Design the pointer of a meter that is read on a slope, so it has to be balanced in every direction.

Datum: pivot axis, z 0 on the shoulder of the hub that carries it. The hub is 1.6 mm thick above the shoulder. The dial's face is at z 4.1, and the scale's marks run from 40.5 to 44.5 mm radius. Keep 1 to 2 mm of air over the dial.

Up to z 1.5 the hub turns in a cup of 9.6 mm radius; the dial, from z 3.6 up, is cut away to 11.5 mm. Fixed parts of the movement lie over the hub from z 0.9 up, reaching 3.9 mm from the axis on the pointer's side. The frame's two legs, 4.4 mm wide, stand in the cup, left and right of the hub, 5.4 mm from the axis. From upright the pointer swings 48° each way, to its stops.

For balance we have coils of brass wire with a 0.65 mm bore, to be slid into place and cemented: one of 0.046 g, 5.9 mm long, and two of 0.011 g, 1.7 mm long. The drive is only 4 µNm, so inertia matters. 100,000 a year.

Every milligram far out needs a counterweight, so I stamp the pointer from 0.2 mm aluminium, 0.4 mm wide. The last 11 mm widen to 0.7 mm and are easier to see, and the pointer is painted red.

The hub lies below the dial, so the strip has to climb. It runs flat under the fixed parts, rises at 8 mm radius, between their 3.9 mm and the cup's 9.6 mm, and continues at z 5.6. That leaves 1.5 mm over the dial. The tip ends at 42.5 mm, in the middle of the longest marks.

The strip's moment, less that of the tail, is about 0.26 g mm. The 0.046 g weight balances it at 5.6 mm from the axis. A tail 9 mm long lets it slide a little both ways and stays inside the cup. At 48° the weight and the strip are still over 1 mm clear of the frame's legs. In brass the moment would be three times as large, and that weight would have to sit outside the cup. Two side arms, 5 mm long, carry the small weights for sideways balance and pass the frame's legs with 0.4 mm to spare. All three arms are 0.6 mm wide, to suit the 0.65 mm bore.

The model, in CadQuery:

```python
"""Pointer."""

import cadquery as cq

POINTER_L, POINTER_W, TIP_L, TIP_W, POINTER_Z = 42.5, 0.4, 11, 0.7, 5.6
POINTER_T, CRANK_R, TAIL_L, TAIL_W, CROSS_R = 0.2, 8, 9, 0.6, 5  # tail and side arms make the balance cross
SINK = 7  # from the middle of the coil up to z 0, where POINTER_Z starts
FORMER = (3, 13.5, 12)
WINDING_T = 0.3
FOOT_T = 0.7
HUB_D = 1.6
HUB_BORE = HUB_D + 0.05
COIL_Z = FORMER[2] / 2 + WINDING_T
POINTER_RISE = POINTER_Z + SINK - COIL_Z - FOOT_T


def cranked_strip(t, width):
    """A strip cranked up from the hub to the pointer's height, bent at an inner radius of one thickness."""
    start = HUB_BORE / 2 + t
    return (
        cq.Workplane("YZ")
        .moveTo(start, 0)
        .lineTo(CRANK_R - 1.5 * t, 0)
        .tangentArcPoint((CRANK_R + t / 2, 2 * t), relative=False)
        .lineTo(CRANK_R + t / 2, POINTER_RISE - t)
        .tangentArcPoint((CRANK_R + 1.5 * t, POINTER_RISE), relative=False)
        .lineTo(POINTER_L, POINTER_RISE)
        .lineTo(POINTER_L, POINTER_RISE + t)
        .lineTo(CRANK_R + 1.5 * t, POINTER_RISE + t)
        .tangentArcPoint((CRANK_R - t / 2, POINTER_RISE - t), relative=False)
        .lineTo(CRANK_R - t / 2, 2 * t)
        .tangentArcPoint((CRANK_R - 1.5 * t, t), relative=False)
        .lineTo(start, t)
        .close()
        .extrude(width / 2, both=True)
    )


def pointer_hub(t):
    tail = cq.Workplane("XY").center(0, -TAIL_L / 2).slot2D(TAIL_L, TAIL_W, 90).extrude(t)
    cross = cq.Workplane("XY").slot2D(2 * CROSS_R, TAIL_W).extrude(t)
    bore = cq.Workplane("XY").circle(HUB_BORE / 2).extrude(t)
    return cq.Workplane("XY").circle(HUB_D).extrude(t).union(tail).union(cross).cut(bore)


t = POINTER_T
tip = (
    cq.Workplane("XY", origin=(0, POINTER_L - TIP_L / 2, POINTER_RISE))
    .rect(TIP_W, TIP_L)
    .extrude(t)
)

result = pointer_hub(t).union(cranked_strip(t, POINTER_W)).union(tip)
```
